A 45 kg storage tower for microplates stands on this part. Datum: tower axis, x right, y back, z = 0 on the upper face.
- Four 14 mm posts with M6 threads stand at (±160, ±177).
- An 8 mm wall stands along x = -31, with M4 threads at y = ±60 and ±160.
- A lift module has four pillars with M5 threads at x = 16 and 128, y = -90 and 61. It must shift 1 mm any way before it is tightened.
- The module's 12 mm lift screw, at (72, -50), reaches 1 mm below z = 0.
- A circuit board stands on M3 studs at x = -168 and -68, y = ±47.
- Rubber feet, 16 mm wide and 3 mm high, sit at (±176, ±181). Nothing else may touch the table.
- 150 N against the top, 1,035 mm above the table, must not tip the tower. The table may be drilled; 450 x 450 mm is free.
- At most 4 kg; wiped daily with 70% ethanol.
- 150 a year.

One flat plate can tie posts, wall and module together. I laser-cut it from 8 mm aluminium, drill, mill and tap it, and powder coat it. At 370 x 380 mm it weighs 1,125 cm³ x 2.7 g/cm³ = 3.0 kg; in steel it would be 8.8 kg, over the limit.

Standing free, the tower tips at 441 N x 0.176 m / 1.035 m = 75 N. So four 6.6 mm holes at (±176, ±160) take M6 bolts into the table. At 150 N each bolt pulls (155 - 78) N m / 0.352 m / 2 = 110 N. The holes lie 21 mm from the feet's centres, but only rubber holds the plate off the table. Tightened fully, to 10 N m, an M6 bolt pulls 10 N m / (0.2 x 0.006 m) = 8.3 kN, squashes the feet and draws the plate down on to the table. So the bolts are tightened to 0.3 N m only, which gives 250 N, and held with threadlocker.

The feet leave 3 mm under the plate and an M6 cap head is 6 mm high, so post and wall screws are countersunk from below. The module's holes are 7 mm for M5 screws, which gives the 1 mm of shift. Their seats, 17.5 mm wide and 4.4 mm deep, let a 15 mm washer move along. A 16 mm hole clears the lift screw in every position.

The model, in CadQuery:

```python
"""Base. Here z = 0 is the underside; the brief's z = 0, the upper face, is at z = BASE_T."""

import cadquery as cq

CLEAR = {3: 3.4, 4: 4.5, 5: 5.5, 6: 6.6, 8: 9}
SINK = 2.24  # a countersunk head, in screw diameters
STATION = (72, -50)  # the lift screw's axis
BASE_W, BASE_L, BASE_T = 370, 380, 8
POST_X = 160
POST_Y = 177
WALL_X = -31
SHEET = 1.5
POSTS = [(x, y) for x in (-POST_X, POST_X) for y in (-POST_Y, POST_Y)]
FEET = [(i * (BASE_W / 2 - 9), j * (BASE_L / 2 - 9)) for i in (-1, 1) for j in (-1, 1)]
ANCHORS = [(x, y) for x, _ in FEET[::2] for y in (-160, 160)]  # for M6 bolts into the bench
WALL_STUDS = [(WALL_X, y) for y in (-160, -60, 60, 160)]
CASE_END = 120
PILLAR = 15
PILLARS = [(x, y) for y in (-40, CASE_END - SHEET - PILLAR / 2) for x in (-56, 56)]
SHIFT_HOLE, SHIFT_BORE = 7, (17.5, 4.4)  # the module is shifted into line, then screwed tight
SCREW_D = 12
BOARD_X = -118
BOARD_HOLES = [(x, y) for x in (-50, 50) for y in (-47, 47)]

# the underside, looking up; y is reversed, and the holes drilled here are symmetric in y
underside = cq.Workplane(cq.Plane(origin=(0, 0, 0), xDir=(1, 0, 0), normal=(0, 0, -1)))

base = (
    cq.Workplane("XY")
    .box(BASE_W, BASE_L, BASE_T, centered=(True, True, False))
    .edges("|Z")
    .fillet(5)
    .copyWorkplane(underside)
    .pushPoints(POSTS)
    .cskHole(CLEAR[6], SINK * 6, 90)
    .copyWorkplane(underside)
    .pushPoints(WALL_STUDS)
    .cskHole(CLEAR[4], SINK * 4, 90)
)

# the module's screws, counterbored from below
base = (
    base.copyWorkplane(cq.Workplane("XY", origin=(*STATION, BASE_T)))
    .pushPoints(PILLARS)
    .hole(SHIFT_HOLE)
    .copyWorkplane(cq.Workplane("XY", origin=(*STATION, 0)))
    .pushPoints(PILLARS)
    .circle(SHIFT_BORE[0] / 2)
    .cutBlind(SHIFT_BORE[1])
)

top = cq.Workplane("XY", origin=(0, 0, BASE_T))
base = (
    base.copyWorkplane(top)
    .pushPoints([STATION])
    .hole(SCREW_D + 4)  # for the lift screw's end
    .copyWorkplane(top)
    .pushPoints(ANCHORS)
    .hole(CLEAR[6])
    .copyWorkplane(cq.Workplane("XY", origin=(BOARD_X, 0, BASE_T)))
    .pushPoints(BOARD_HOLES)
    .hole(3)
)

result = base
```
